This keel hangs under the head of a small underwater vehicle and holds a salinity probe in clean flow, in sea water to 300 m; five are needed a year. Measured aft from the nose tip and down from the hull's axis, the 8 mm probe lies 66.5 mm down from 157 to 185 mm, bare from 167 on, and its 2 mm cable rises into the hull at 148.7; a separate clamp fills the starboard side from 146 to 165 mm, up to 1.6 mm off the centre plane, and below 61.9 mm down it reaches the centre plane and runs on to 167, with screws at 161.5 mm, 59 down, and 155.5 mm, 53 down. The hull above has a 46 mm radius and M2 threads at 124 mm on the centreline and at 172 mm, 8.2 to each side, and three loose ballast weights, 7 across and 13 long, must ride in the keel. Any of them may be left out; the hull has 2.5 mm vents on the centreline at 141 and 170 mm, through which an empty pocket sheds its air.

A blade 10 mm thick is just enough to house the 8 mm probe and the 7 mm weights, and adds little drag. Sintered PA12 suits it, because the bent cable way and the pockets come with the print.

The front edge rakes back from the hull at 106 mm to full depth at 150, so lines slide off. Behind 167 mm the underside steps up to 61.9 mm down, which leaves the probe's end bare with 0.6 mm over it.

The weights stand upright in 7.4 mm pockets that open at the top. The hull closes them, so they need no fastening of their own. A 2 mm groove joins the aft two pockets at the top, as only the forward one of them lies under a vent. The pocket walls are 1.3 mm at the sides.

With two pockets in the aft part, no screw head fits on the centreline there. The aft screws therefore stand in ears to each side. The clamp's two screws cut their own threads in 1.7 mm pilots, 5.5 mm deep.

The part in build123d (millimetres):

```python
"""Keel pod."""

import functools
from build123d import *

AXIS_Z = 71.5
SLIDE = 0.2  # play on each side of a sintered fit
SINTERED_CLEAR = {2: 2.4, 3: 3.4}  # ISO 273 medium, where a sintered piece spans a pattern of screws
FORMING = {1.7: (1.3, 1.9, 3.4), 2.2: (1.7, 2.4, 4.6)}
HEAD_R = 46
HEAD_END = 191
KEEL_T, KEEL_FRONT, KEEL_KNEE, KEEL_STEP, KEEL_END = 10, 106, 150, 167, 183
PROBE_D = 8
PROBE_Z = -66.5
PROBE_FROM = 157
KEEL_SHELF = PROBE_Z + PROBE_D / 2 + 0.6
KEEL_SCREWS = [(124, 0), (172, -8.2), (172, 8.2)]
KEEL_SEAT_Z = -49.5
KEEL_EAR_D = 7
KEEL_CABLE_X = 148.7
KEEL_WAY_W = 4
PROBE_CLAMP, PROBE_CLAMP_SCREWS, PROBE_CLAMP_SEAT = (146, 165, 1.6), [(161.5, -59), (155.5, -53)], 3.2  # from, to, y of the joint; x, z; y
WEIGHT_D = 7
KEEL_WEIGHT_XS, KEEL_WEIGHT_FLOOR = (141, 170, 178.3), -59.3  # left out one by one
CENTRED_DOWN = (Align.CENTER, Align.CENTER, Align.MAX)


def aft(x, y=0, z=0):
    """A place whose Z points aft, with X to starboard and Y up."""
    return Pos(x, y, z) * Plane.YZ.location


def sleeve(x0, x1, r0, r1, mode=Mode.ADD):
    """A tube along X."""
    with BuildSketch(Plane((x0, 0, 0), (0, 1, -6), (1, 0, 0))) as ring:
        Circle(r1)
        if r0:
            Circle(r0, mode=Mode.SUBTRACT)
    extrude(ring.sketch, x1 - x0, mode=mode)


def block(x0, x1, y0, y1, z0, z1, mode=Mode.ADD):
    with Locations(((x0 + x1) / 2, (y0 + y1) / 2, (z0 + z1) / 2)):
        Box(abs(x1 - x0), abs(y1 - y0), abs(z1 - z0), mode=mode)


def bores(places, d, depth, above=0):
    """Flat-ended holes that go down from each place."""
    with Locations(*[p * Pos(0, 0, above) for p in places]):
        Cylinder(d / 2, depth + above, align=CENTRED_DOWN, mode=Mode.SUBTRACT)


def screw_seats(places, clear, head, depth, above=5):
    """Clearance holes under each place, and counterbores over it."""
    bores(places, clear, depth, 0.5)
    bores(places, head, 0, above)


def keel_seats(z=KEEL_SEAT_Z):
    return [Pos(*at, z) * Rot(X=180) for at in KEEL_SCREWS]


def probe_clamp_seats():
    return [Pos(x, PROBE_CLAMP_SEAT, z) * Rot(X=-90) for x, z in PROBE_CLAMP_SCREWS]


@functools.cache
def keel_body():
    """The keel, before the probe's clamp is parted from its starboard side."""
    bottom = PROBE_Z - KEEL_T / 2
    rake = (-HEAD_R - bottom) / (KEEL_KNEE - KEEL_FRONT)
    ear_x, ear_y = KEEL_SCREWS[-1]
    with BuildPart() as keel:
        with BuildSketch(Plane.XZ):
            Polygon((KEEL_FRONT - 8 / rake, 8 - HEAD_R), (KEEL_KNEE, bottom), (KEEL_STEP, bottom), (KEEL_STEP, KEEL_SHELF),
                    (KEEL_END, KEEL_SHELF), (KEEL_END, 8 - HEAD_R), align=None)
        extrude(amount=KEEL_T / 2, both=True)
        fillet([e for e in keel.edges() if abs(e.center().Y) > 1 and e.center().X < KEEL_STEP - 1 and e.center().Z < -HEAD_R], KEEL_T / 2 - 0.2)
        fillet(keel.edges().filter_by(Axis.Z).group_by(Axis.X)[-1], 4)
        with BuildSketch(Plane.XY.offset(KEEL_SEAT_Z)):
            SlotCenterPoint((ear_x, 0), (ear_x, ear_y), KEEL_EAR_D)
        extrude(amount=8)
        sleeve(0, HEAD_END, 0, HEAD_R, Mode.SUBTRACT)
        bores([aft(KEEL_STEP, 0, PROBE_Z)], PROBE_D, KEEL_STEP - PROBE_FROM)
        with BuildSketch(Plane.XZ):  # the probe's cable way
            Polygon((KEEL_CABLE_X - 2, 1 - HEAD_R), (KEEL_CABLE_X - 2, PROBE_Z + 3), (KEEL_CABLE_X + 3, PROBE_Z - 2), (PROBE_FROM + 0.1, PROBE_Z - 2),
                    (PROBE_FROM + 0.1, PROBE_Z + 2), (KEEL_CABLE_X + 2, PROBE_Z + 8), (KEEL_CABLE_X + 2, 1 - HEAD_R), align=None)
        extrude(amount=KEEL_WAY_W / 2, both=True, mode=Mode.SUBTRACT)
        bores([Pos(x, 0, KEEL_WEIGHT_FLOOR) for x in KEEL_WEIGHT_XS], WEIGHT_D + 2 * SLIDE, 0, 20)
        block(*KEEL_WEIGHT_XS[1:], -1, 1, -HEAD_R - 2, 0, Mode.SUBTRACT)
        screw_seats(keel_seats(), SINTERED_CLEAR[2], 4.6, 6, 14)
    return keel.part


def probe_clamp_region(inset=0):
    x0, x1, joint = PROBE_CLAMP
    with BuildPart() as region:
        block(x0 + inset, x1 - inset, joint + inset, KEEL_T, -AXIS_Z - 1, 0)
        block(x0 + inset, KEEL_STEP + 1, inset, KEEL_T, -AXIS_Z - 1, KEEL_SHELF - inset)
    return region.part


with BuildPart() as keel:
    add(keel_body())
    add(probe_clamp_region(), mode=Mode.SUBTRACT)
    bores(probe_clamp_seats(), FORMING[2.2][0], 7.1)

result = keel.part
```
